A camera hangs between two side arms of a frame. This piece is one side arm, from the camera's tilt joint back to the frame's corner.

Datum: the tilt axis; distances run back along the arm, mm.

- The tilt joint is 70 across and lies straight ahead of the arm's front end, in line with it.
- Its plate, on the outer side, is held by two clamps with a 22.06 bore, 7 wide, centred at 42 and 67. The rear one has an M3 screw on the inner side, whose tip must stop the arm turning or sliding.
- Leads pass through the plate at 54.5 in a bush 11.8 across, and run on inside the arm to the corner.
- The corner piece has a 22.3 socket from 72 to 87, with a 3 mm blind rivet from outside at 79.

A hard landing puts 125 N, up or down, on the tilt axis. Forty a year.

Leads must run inside and round clamps grip outside, so this is a plain tube: 22 x 1 mm, 6061-T6, sawn to 50 mm and drilled.

It starts 37 mm behind the tilt axis, 2 mm clear of the joint's body, and ends at the bottom of the corner's socket.

Landing bends it by 125 N x 72 mm = 9 N m where the socket begins. Over the tube's 331 mm³ that is 27 MPa, so a 1 mm wall is ample.

The 12 mm hole for the leads' bush is the largest cut. It faces sideways, at the middle of the tube's height, where up-and-down bending hardly stresses the wall. A 3.2 mm hole in the inner wall, 30 mm from the front end, takes the tip of the clamp's screw. A 3.1 mm hole, 8 mm from the rear end, takes the rivet that backs the bond.

The model, in build123d:

```python
"""Yoke arm, along z from its front end, which lies 37 behind the tilt axis; +x faces the frame's outer side."""

import math
from build123d import *

TUBE = 22  # arms, legs and gimbal frames
TUBE_WALL = 1
GAP = 32  # between two plates: the height of a clamp
PIN_HOLE = 3.2  # takes the tip of the screw that keeps a tube from twisting or sliding in its clamps
SLEEVE_D = 7
HUB_Z = 385
CEILING_Z = HUB_Z + GAP / 2
JOINT_FACE = 36
OUTPUT_CLAMPS = (-9, 9)
IDLER_FLOAT = 1  # the idler's single bearing stands this far off its shoulder, and slides on the spindle
PAN_FACE = 62.5
RACK_T = 10
RACK_SEAT = 1.5
RACK_Z = CEILING_Z - PAN_FACE + RACK_SEAT - RACK_T
LEG_SLOPE = 45
COLLAR_L = 23
LEG_L = round((RACK_Z - TUBE / 2) / math.sin(math.radians(LEG_SLOPE)) - COLLAR_L)
TILT_X = 20
YOKE_X = -78
YOKE_Y = 135
CRADLE_DROP = 59
YOKE_SHIFT = -14  # along its bar, to balance the tilt motor
MOUNT_CLAMPS = (42, 67)
MOUNT_TUBE = 37
MOUNT_EYE = 12
MOUNT_WAY = sum(MOUNT_CLAMPS) / 2
MOUNT_PIN = MOUNT_CLAMPS[1]
CRADLE_Y = YOKE_Y - JOINT_FACE
ELBOW_SEAT = 11
RIVET_AT, RIVET_HOLE = 19, 3.1  # a blind rivet backs the bond of each socket
UPRIGHT_TOP, TRAY_WAY = 15, -58
YOKE_SIDES = (-YOKE_Y - IDLER_FLOAT, YOKE_Y)
TUBES = {
    "Leg": (LEG_L, [], (), 0, []),
    "Yoke bar": (YOKE_SIDES[1] - YOKE_SIDES[0] - 2 * ELBOW_SEAT, [(-YOKE_SIDES[0] - ELBOW_SEAT - YOKE_SHIFT, SLEEVE_D)], (0, 1), 0,
                 [-YOKE_SIDES[0] - ELBOW_SEAT - YOKE_SHIFT + OUTPUT_CLAMPS[0]]),
    "Yoke arm": (TILT_X - MOUNT_TUBE - YOKE_X - ELBOW_SEAT, [(MOUNT_WAY - MOUNT_TUBE, MOUNT_EYE)], (1,), 0, [MOUNT_PIN - MOUNT_TUBE]),
    "Cradle upright": (UPRIGHT_TOP + CRADLE_DROP - ELBOW_SEAT, [(UPRIGHT_TOP, SLEEVE_D)], (1,), 0, [UPRIGHT_TOP + OUTPUT_CLAMPS[1]]),
    "Cradle bar": (2 * (CRADLE_Y - ELBOW_SEAT), [(CRADLE_Y - ELBOW_SEAT - YOKE_SHIFT + TRAY_WAY, SLEEVE_D)], (0, 1), 90, []),
}
LOW = (Align.CENTER, Align.CENTER, Align.MIN)
CUT = Mode.SUBTRACT


def tube_holes(name):
    """Place along the tube, angle from +x, diameter."""
    length, ways, ends, angle, pins = TUBES[name]
    inset = RIVET_AT - ELBOW_SEAT
    return [(z, 0, d) for z, d in ways] + [(length - inset if end else inset, angle, RIVET_HOLE) for end in ends] + [(z, 180, PIN_HOLE) for z in pins]


name = "Yoke arm"

with BuildPart() as tube:
    with BuildSketch():
        Circle(TUBE / 2)
        Circle(TUBE / 2 - TUBE_WALL, mode=CUT)
    extrude(amount=TUBES[name][0])
    for z, angle, d in tube_holes(name):
        with Locations(Pos(0, 0, z) * Rot(0, 0, angle) * Rot(0, 90, 0)):
            Cylinder(d / 2, TUBE, align=LOW, mode=CUT)

result = tube.part
```
